Clean air leaves a removable dust bin through an opening 42 mm wide and 6.5 mm high and enters a duct with the same opening, under up to 4,000 Pa of suction, and the joint between them must not leak. The bin comes straight on and stops 2.7 mm from the duct; above the opening the bin's face goes on for 2.2 mm and the duct's for 3.7 mm, while 8 mm is free at each end and 5.5 mm below. The seal stays on the duct through some thousand bin changes, and the yearly need is 100,000.

The bin is pushed home by hand, so the seal must yield easily: soft foam, stuck to the duct by its own tape. At 4 mm thick it is squeezed to 2.7 mm, about a third, which also takes up moulding errors in either face.

The frame measures 58 x 14.5 mm round a 42 x 6.5 mm hole. It has 8 mm at the ends, 4.5 mm below and 3.5 mm above. The top is the weak side, as the bin covers only 2.2 mm of it; leakage there is to be tested.

Since the bin arrives square to the face, the foam is pressed and not rubbed. The shape is flat and of one thickness, so a steel-rule die cuts it from strip. The 2 mm outer corners and 1 mm inner ones suit a bent rule.

CAD program (FreeCAD, mm):

```python
"""Duct gasket. x runs across from the machine's centre line, y up from the floor; z = 0 is the face toward the bin, and the tape is on the other."""

import FreeCAD as App
import Part
from FreeCAD import Vector

DUCT_GASKET = 4
OUTLET = (20, 62, 58, 64.5)  # the bin's opening: from and to across, then from and to in height


def rect(x0, x1, y0, y1, radius, t):
    """A plate from z = 0 to t with rounded corners."""
    box = Part.makeBox(x1 - x0, y1 - y0, t, Vector(x0, y0, 0))
    corners = [e for e in box.Edges if e.BoundBox.ZLength > t / 2]
    return box.makeFillet(radius, corners)


y0, y1, z0, z1 = OUTLET

outline = rect(y0 - 8, y1 + 8, z0 - 4.5, z1 + 3.5, 2, DUCT_GASKET)
opening = rect(y0, y1, z0, z1, 1, DUCT_GASKET)

result = outline.cut(opening)
Part.show(result)
```
